Please design the cross member that ties the two side rails of a lifting frame together at its inlet end and carries one of the frame's guide posts.

The rails' inner faces are 620 mm apart, and the rails are 45 mm high. The cross member is welded between them, flush above and below. Measured from its middle, the guide post hangs 105 mm toward one side. The post's plate, 155 × 75 mm with the long side along the member, lies against the underside. Four M6 screws come up through it, on a rectangle of 130 × 45 mm round the post.

When someone leans on the machine, the post is pushed along the member with 600 N, 85 mm below the underside. The frame is painted after welding. 40 a year.

A sawn length of 75 × 45 × 3 mm tube in S235 does it. The 45 mm side matches the rails, and the 75 mm side gives the post's plate a seat of its own width.

The post's side load puts 600 × 85 = 51 N·m into the member. Its section modulus is about 9,700 mm³, so that is 5 N/mm². The wall could hardly be too weak, but it is too thin to tap: three turns of M6. The four screws therefore go into rivet nuts in 9 mm holes, at 40 and 170 mm from the middle and 22.5 mm either side of the centre line. There the wall is still flat, clear of the tube's corner radii. The holes are sunk so that the nuts don't hold the plate off.

There is also an 8 mm hole in the middle of the underside.

The model, in CadQuery:

```python
"""Tail lift cross."""

import cadquery as cq

RIVET_NUT = {5: (7, 5.6, 9.8, 5.5), 6: (9, 7.2, 11.2, 6.5)}  # hole, bore of the neck, depth as set, thread
RIVET_HEAD = 0.5
VENT = 8  # in tubes that welding shuts
TUBE = 75
FLAT_TUBE, FLAT_WALL = 45, 3  # height of the 75 x 45 tube
ROD_PLATE_HOLES = (130, 45)
TAIL_GUIDE_Y = 105
LIFT_W = 770
LIFT_CROSS_L = LIFT_W - 2 * TUBE


def box_tube(w, h, wall, length):
    r = 2 * wall
    bore = (
        cq.Workplane("XY")
        .box(w - 2 * wall, length, h - 2 * wall)
        .edges("|Y")
        .fillet(r - wall)
    )
    return cq.Workplane("XY").box(w, length, h).edges("|Y").fillet(r).cut(bore)


def rivet_holes(body, m, spacing):
    """Through the flat tube's wall, sunk so that a rivet nut lies flush."""
    d = RIVET_NUT[m][0]
    return body.rarray(*spacing, 2, 2).cskHole(d, d + 2 * RIVET_HEAD, 90, depth=FLAT_WALL)


def make_lift_cross():
    # the underside, seen from below: local x runs along the tube
    underside = cq.Workplane("YX", origin=(0, 0, -FLAT_TUBE / 2))
    return (
        box_tube(TUBE, FLAT_TUBE, FLAT_WALL, LIFT_CROSS_L)
        .copyWorkplane(underside)
        .pushPoints([(0, 0)])
        .hole(VENT, FLAT_WALL)
    )


guide_y = TAIL_GUIDE_Y

cross = rivet_holes(make_lift_cross().center(guide_y, 0), 6, ROD_PLATE_HOLES)

result = cross
```
